This is the right-hand wall of the weatherproof electronics box on a delivery robot's back. The lid above carries a 300 N load and a robot arm that can twist it with 60 N m, fore and aft.

Measure from the wall's rear lower corner, x forward and z up.

- The deck below has M4 screws at x = 31 and 395.
- The lid's frame rests on top, 58 mm up, with M4 screws at x = 13, 138, 268 and 398. The arm stands at x = 357.
- End walls close both ends, 411 mm apart, with M3 screws at z = 18 and 40.
- All these screws lie 4 mm inside the box's outer face.
- A fisheye camera is mounted from inside. Its 38 mm barrel is centred at x = 168, z = 30 and reaches 13 mm out from the wall's inner face; its M3 screws are 48 mm to either side and 12 mm above and below.

Joints are bedded in sealant. We make 50 a year.

Deck, lid and end walls all screw into this wall's edges, so its thickness follows from the threads. With 8 mm plate, an M4 thread in the middle of the edge keeps 2 mm of metal on each side. The arm's 60 N m, taken by the two pairs of lid screws nearest to it, 130 mm apart, pulls each screw with 60 / 0.13 / 2 = 230 N, which a 10 mm deep M4 thread holds easily.

A flat 6061-T6 plate, laser-cut to 411 x 58 mm, needs no tooling but a drilling jig for its faces and edges. A folded sheet box would be lighter, but would need separate nuts or flanges for all these screws.

The camera's barrel gets a 38.4 mm hole and stands 5 mm proud outside, so the wall doesn't block its view. Its four M3 threads are in the wall itself. They and the 0.2 mm gap round the barrel go right through the wall, so the camera's mounting bar is bedded in sealant all round the barrel, and its screws go in with sealant on their threads; otherwise rain would get into the box. Whoever changes a camera has to cut it free and seal the new one in. Four shallow drill spots mark the outer face near the ends. The plate is anodised.

The model, in CadQuery:

```python
"""Right enclosure wall. Walls, lid frame, arm pedestal and the camera's bar and screws are bedded in sealant. x forward from the middle of the trunk, which is 213 mm ahead of the wall's rear end; y up from the deck (the brief's z); z outward from the wall's inner face. The left wall, drawn by the same code, also takes the two buttons and the charging socket."""

import math
import cadquery as cq

CLEAR = {2: 2.4, 2.5: 2.9, 3: 3.4, 4: 4.5, 5: 5.5, 6: 6.6}  # ISO 273 medium
THREAD_PITCH = {2: 0.4, 2.5: 0.45, 3: 0.5, 4: 0.7, 5: 0.8, 6: 1, 8: 1.25, 16: 1.5}
BOX_X0 = -221
BOX_X1 = 206
BOX_H = 58
BOX_SIDE_T = 8
BOX_END_T = 8
BOX_FLOOR_SCREW_X, LID_SCREW_X, BOX_END_SCREW_Z = (-182, 182), (-200, -75, 55, 185), (18, 40)
LENS_X, LENS_Z, LENS_D = -45, 30, 38


def cutters(places, *steps):
    """A turned shape at each place, from its half section's corners (diameter, z)."""
    tool = (
        cq.Workplane("XZ")
        .polyline([(d / 2, z) for d, z in steps])
        .close()
        .revolve(360, (0, 0), (0, 1))
        .val()
    )
    return places.eachpoint(lambda loc: tool.moved(loc), True)


def drilled(places, d, depth):
    return cutters(places, (0, 0), (d, 0), (d, -depth), (0, -depth - d / 2 * math.tan(math.radians(31))))


def tapped(places, m, depth):
    """Blind thread, with the core hole running on below it."""
    core, floor = m - THREAD_PITCH[m], depth + 2 * THREAD_PITCH[m]
    return cutters(places, (0, 0), (m, 0), (m, -depth), (core, -depth), (core, -floor), (0, -floor - core / 2 * math.tan(math.radians(31))))


x0, x1 = BOX_X0 + BOX_END_T, BOX_X1 - BOX_END_T
mid = BOX_SIDE_T / 2

wall = (
    cq.Workplane("XY", origin=(x0, 0, 0))
    .box(x1 - x0, BOX_H, BOX_SIDE_T, centered=False)
    .faces(">Z")
    .workplane(origin=(LENS_X, LENS_Z, BOX_SIDE_T))
    .hole(LENS_D + 0.4)
    .rarray(2 * 48, 2 * 12, 2, 2)
    .hole(3)
)

end_marks = cq.Workplane("XY", origin=(0, 0, BOX_SIDE_T)).pushPoints([(x, z) for x in (x0 + 4, x1 - 4) for z in BOX_END_SCREW_Z])
floor_screws = cq.Workplane("XZ", origin=(0, 0, mid)).pushPoints([(x, 0) for x in BOX_FLOOR_SCREW_X])
lid_screws = cq.Workplane("ZX", origin=(0, BOX_H, mid)).pushPoints([(0, x) for x in LID_SCREW_X])
rear_screws = cq.Workplane("ZY", origin=(x0, 0, mid)).pushPoints([(0, z) for z in BOX_END_SCREW_Z])
front_screws = cq.Workplane("YZ", origin=(x1, 0, mid)).pushPoints([(z, 0) for z in BOX_END_SCREW_Z])

result = (
    wall.cut(drilled(end_marks, CLEAR[3], 1))
    .cut(tapped(floor_screws, 4, 12))
    .cut(tapped(lid_screws, 4, 10))
    .cut(tapped(rear_screws, 3, 10))
    .cut(tapped(front_screws, 3, 10))
)
```
